A carrying frame's spine changes length and rocks at the waist, and this piece does both. Coordinates: y rearward, z up.

- Above, it slides in a tube with a 16 × 26 bore (y 8 to 34) whose lower end stands between z 126 and 186.
- Two M6 thumb screws enter from the rear at z 200 and 260. Their 9.8 mm shoulders reach 2.5 mm into this piece and lock the length.
- Below, it turns on a 10 mm screw at y 21, z 100, in two flanged bushes, 12 mm outside and 11 deep under 1 mm flanges, between ears 27.2 apart.
- Under the pivot it needs a tail that rests on a post at y 15 when upright, and meets a stop at z 45 after swinging back 10°.
- An 18 mm spring pushes on the tail's rear at z 65, round a fixed 8 mm screw.
- Loads, in turn: 660 N down, 360 N fore and aft at the pivot, 44 N m sideways, 31 N m of twist.
- Keep it light. 500 a year.

One milled bar avoids a joint between slide and pivot. The sliding part is 15.4 × 25.4, which leaves 0.6 mm of play in the bore, and the thumb screws draw it against the tube's rear wall. Counterbores of 10 mm, 3 deep, receive their shoulders. It reaches up to z 276, so 90 mm stays in the tube at the longest setting.

Pockets 6 mm deep in both sides, clear of the screws, save about 40 g. They leave a 3.4 mm web. There, 44 N m sideways on about 440 mm³ gives 100 MPa. Twist is harsher, roughly 100 MPa in shear, so this is the length to watch in a proof test.

The boss widens to 25 mm to fill the ears with its bushes. The tail is 14 mm thick, with a shallow seat for the spring and an 11 × 16 slot that clears the screw as it swings. Anodising resists wear from sliding in sand.

The model, in CadQuery:

```python
"""Slide bar. It slides in the tube; below it widens to the pivot's boss and the tail."""

import cadquery as cq

SPINE_T = 6
TUBE_W = 20
TUBE_D = 30
TUBE_WALL = 2
BAR_PLAY, BAR_EDGE, BAR_TOP = 0.6, 1, 276  # the bar's chamfers clear the tube's corners, and its screws draw it on to the rear wall
BAR_POCKETS, POCKET_W, POCKET_DEPTH = [(132, 188), (212, 248)], 14, 6  # in both sides
CLAMP_Z = (200, 260)
CLAMP_DEPTH = 19.5
NOTCH_D = 10
CLAMP_SEAT = 3
PIVOT_Y = 21
PIVOT_Z = 100
BUSH_D = 12
BUSH_LEAD = 0.8
BOSS_W, BOSS_TOP, BOSS_FOOT, BOSS_SLOPE = 25, 110, 88, 8
TAIL_FRONT, TAIL_BACK, TAIL_FOOT, TAIL_ROOT_R = 15, 29, 37, 4
TAIL_SLOT, SEAT_D, SEAT_DEPTH = (11, 16), 18.5, 2  # the slot clears the spring's screw by 1.5 or more at every lean
SPRING_LEVER = 35
OUTER_R = 3
CORNER_R, DEEP_R = 4.5, 6.5  # of milled inside corners


def both_sides(half):
    return [*half, *[(-x, y) for x, y in half[::-1]]]


TUBE_BACK = SPINE_T + TUBE_D
BAR_BACK = TUBE_BACK - TUBE_WALL
BAR_W, BAR_D = TUBE_W - 2 * TUBE_WALL - BAR_PLAY, TUBE_D - 2 * TUBE_WALL - BAR_PLAY
BAR_FRONT = BAR_BACK - BAR_D
NECK_Z = BOSS_TOP + BOSS_SLOPE
BAR_HALF = [(BOSS_W / 2, TAIL_FOOT), (BOSS_W / 2, BOSS_TOP), (BAR_W / 2, NECK_Z), (BAR_W / 2, BAR_TOP)]
SPRING_Z = PIVOT_Z - SPRING_LEVER


def at_neck(edge):
    return abs(edge.Center().z - NECK_Z) < 0.01


bar = (
    cq.Workplane("XZ", origin=(0, BAR_BACK, 0))
    .polyline(both_sides(BAR_HALF))
    .close()
    .extrude(BAR_D)
)
bar = bar.edges("|Y").filter(lambda edge: not at_neck(edge)).fillet(OUTER_R)
bar = bar.edges("|Y").filter(at_neck).fillet(DEEP_R)
bar = bar.faces("|Y").edges().chamfer(BAR_EDGE)

# the pivot's bore, with a lead for the bush at each end
bar = (
    bar.copyWorkplane(cq.Workplane("YZ", origin=(BOSS_W / 2, PIVOT_Y, PIVOT_Z)))
    .hole(BUSH_D)
    .faces("<X or >X")
    .edges("%CIRCLE")
    .chamfer(BUSH_LEAD)
)

# the tail, thinned from the front and the back
for face, clear, out in ((TAIL_FRONT, BAR_FRONT - 1, -1), (TAIL_BACK, BAR_BACK + 1, 1)):
    bar = bar.cut(
        cq.Workplane("YZ")
        .moveTo(face, TAIL_FOOT - 10)
        .lineTo(face, BOSS_FOOT - TAIL_ROOT_R)
        .tangentArcPoint((face + out * TAIL_ROOT_R, BOSS_FOOT), relative=False)
        .lineTo(clear, BOSS_FOOT)
        .lineTo(clear, TAIL_FOOT - 10)
        .close()
        .extrude(BOSS_W, both=True)
    )

# the pockets
for z0, z1 in BAR_POCKETS:
    pocket = (
        cq.Workplane("YZ")
        .center(BAR_BACK - BAR_D / 2, (z0 + z1) / 2)
        .rect(POCKET_W, z1 - z0)
        .extrude(POCKET_DEPTH)
        .edges("|X")
        .fillet(CORNER_R)
    )
    for x in (-BAR_W / 2, BAR_W / 2 - POCKET_DEPTH):
        bar = bar.cut(pocket.translate((x, 0, 0)))

# the spring's seat and slot
bar = bar.copyWorkplane(cq.Workplane("ZX", origin=(0, TAIL_BACK, SPRING_Z))).hole(SEAT_D, SEAT_DEPTH)
bar = bar.cut(
    cq.Workplane("XZ", origin=(0, 0, SPRING_Z))
    .slot2D(TAIL_SLOT[1], TAIL_SLOT[0], 90)
    .extrude(-BAR_BACK)
)

# the clamp screws' holes
bar = (
    bar.copyWorkplane(cq.Workplane("ZX", origin=(0, BAR_BACK, 0)))
    .pushPoints([(z, 0) for z in CLAMP_Z])
    .cboreHole(6, NOTCH_D, CLAMP_SEAT, CLAMP_DEPTH)
)

result = bar
```
